Empty 600 x 400 x 190 mm crates (1.6 kg) roll down a sloping lane, long side across. Design its right-hand wall; 25 a year.

Datum: the lane's start and its underside. The roller tops are at 66 mm. Outer face 323 mm from the lane's centre, inner face 320.

- **Start:** a person slides crates in from this side.
- **Roller rail,** inside: M5 at 480, 800, 1,105, 1,880 and 2,480, 28 up.
- **Roof over the queue,** 915 to 2,135: between the walls, top at 316; M6 at 975, 1,525 and 2,075, 298 up.
- **End:** a pusher bar comes in across this wall from 2,263 on, never lower than 99. A 30 mm square stop bar lies across the lane, centred at 2,584, underside at 64.
- **Below:** a 30 mm wide runner, flush with the outer face, as far as 1,390; then two posts, at 1,495 and 2,057.

Hosed daily.

The wall guides the crates, and takes their small weight from the rail's screws down to the runner and the posts. I make it from 3 mm stainless 304, laser-cut and folded once. The 36 mm foot turns inward and lies on both.

It is 2,610 mm long and 316 mm high where it holds the roof. At both ends it drops:

- **First 500 mm:** 84 mm high. A crate is 400 mm long that way, so it slides in over an 18 mm lip.
- **From 2,190 to 2,599 mm:** 64 mm, just under the roller tops, so the pusher passes 35 mm or more above it. The last 11 mm rise to 94 mm and back the stop bar.

The two corners at full height are rounded to 16 mm, since hands pass there. The corner at the lane's start, 84 mm up, is rounded to 16 mm too: crates are loaded by hand right beside it, and a square corner of 3 mm sheet could cut that hand. The screw holes have clearance, 6.6 mm for M5 and 7.5 mm for M6, because the lane is welded up before rail and roof go in.

The part in build123d (millimetres):

```python
"""Right upper side."""

import math
from build123d import *

PLATE = 3
BEND_R = {2: 2, 3: 4, 4: 5, 5: 8}  # inside radius for each gauge
CLEAR = {3: 3.4, 4: 4.5, 5: 5.5, 6: 6.6, 8: 9, 10: 11, 12: 14, 16: 18}
ROLLER_D = 50
SIDE_FLANGE = 36
BRACE = 30
LANE_HALF = 320
LANE_LOW = 84
LANE_HIGH = 316
ROLLER_AXIS = 41
UPPER_LENGTH = 2610
UPPER_STEP = 500
UPPER_RAIL_SCREWS = (480, 800, 1105, 1880, 2480)
RAIL_SCREW_Z = 28
UPPER_SILL_Y = 2190
END_STOP_Y = 2584
CRATE_TUNNEL_SCREW_Y = (975, 1525, 2075)
CUT = Mode.SUBTRACT
UP = (0, 0, 1)
RIGHT = (1, 0, 0)
BACK = (0, 1, 0)
CENTRE = [(0, 0)]


def level(axis, at):
    return {"X": Plane.YZ.offset(at), "Y": Plane.XZ.offset(-at), "Z": Plane.XY.offset(at)}[axis]


def outline(points):
    """A closed sketch through points (u, v) or (u, v, corner radius)."""
    with BuildSketch(mode=Mode.PRIVATE) as sketch:
        Polygon(*[p[:2] for p in points], align=None)
        for radius in sorted({p[2] for p in points if len(p) > 2 and p[2]}):
            spots = [p[:2] for p in points if p[2:] == (radius,)]
            fillet([v for v in sketch.vertices() if any(math.dist((v.X, v.Y), s) < 1e-4 for s in spots)], radius)
    return sketch.sketch


def push(sketch, axis, start, end, mode=Mode.ADD):
    way = {"X": RIGHT, "Y": BACK, "Z": UP}[axis]
    extrude(level(axis, min(start, end)) * sketch, abs(end - start), dir=way, mode=mode)


def pad(axis, start, end, points, mode=Mode.ADD):
    push(outline(points), axis, start, end, mode)


def boss(axis, start, end, diameter, centres=CENTRE, mode=Mode.ADD):
    with BuildSketch(mode=Mode.PRIVATE) as sketch:
        with Locations(*centres):
            Circle(diameter / 2)
    push(sketch.sketch, axis, start, end, mode)


def holes(axis, start, end, diameter, centres=CENTRE):
    boss(axis, start, end, diameter, centres, CUT)


def fold_section(path, gauge):
    """The section of a folded sheet: one face follows path, and the metal lies on its left."""
    spots = [Vector(*p) for p in path]
    ways = [(b - a).normalized() for a, b in zip(spots, spots[1:])]
    near, far = [], []
    for spot, before, after in zip(spots, ways[:1] + ways, ways + ways[-1:]):
        turn = before.cross(after).Z
        other = spot + Vector(UP).cross(before + after) * (gauge / (1 + before.dot(after)))
        radii = (BEND_R[gauge] + gauge, BEND_R[gauge])[:: 1 if turn > 0 else -1] if abs(turn) > 1e-6 else (0, 0)
        near.append((spot.X, spot.Y, radii[0]))
        far.append((other.X, other.Y, radii[1]))
    return outline(near + far[::-1])


def folded(axis, start, end, gauge, path):
    push(fold_section(path, gauge), axis, start, end)


LANE_OUTER = LANE_HALF + PLATE


def side_section(side, half, start, end, under, top):
    """A conveyor's side plate, with its foot folded inward."""
    outer = half + PLATE
    folded("Y", start, end, PLATE, [(side * (outer - SIDE_FLANGE), under), (side * outer, under), (side * outer, top)][::side])


LANE_TOP = ROLLER_AXIS + ROLLER_D / 2
LANE_SILL = LANE_TOP - 2
CRATE_TUNNEL_SCREWS = [(y, LANE_HIGH - 18) for y in CRATE_TUNNEL_SCREW_Y]


def upper_side(side):
    side_section(side, LANE_HALF, 0, UPPER_LENGTH, 0, LANE_HIGH)
    heel, heel_top = END_STOP_Y + BRACE / 2, LANE_SILL + BRACE  # backs the end stop
    inner = [(UPPER_SILL_Y - 40, LANE_HIGH), (UPPER_SILL_Y, LANE_SILL), (heel, LANE_SILL), (heel, heel_top)]
    inner += [(UPPER_LENGTH, heel_top), (UPPER_LENGTH, LANE_HIGH)]
    pad("X", -LANE_OUTER, LANE_OUTER, inner, CUT)
    holes("X", -LANE_OUTER, LANE_OUTER, CLEAR[6], [(y, RAIL_SCREW_Z) for y in UPPER_RAIL_SCREWS])
    holes("X", -LANE_OUTER, LANE_OUTER, 7.5, CRATE_TUNNEL_SCREWS)


with BuildPart() as plate:
    upper_side(1)
    pad("X", 0, LANE_OUTER, [(0, LANE_LOW), (UPPER_STEP, LANE_LOW, 6), (UPPER_STEP, LANE_HIGH), (0, LANE_HIGH)], CUT)
    fillet(plate.edges().filter_by(Axis.X).group_by(Axis.Z)[-1], 16)
    fillet(plate.edges().filter_by(Axis.X).group_by(Axis.Y)[0].sort_by(Axis.Z)[-1], 16)  # crates are loaded by hand beside it

result = plate.part
```
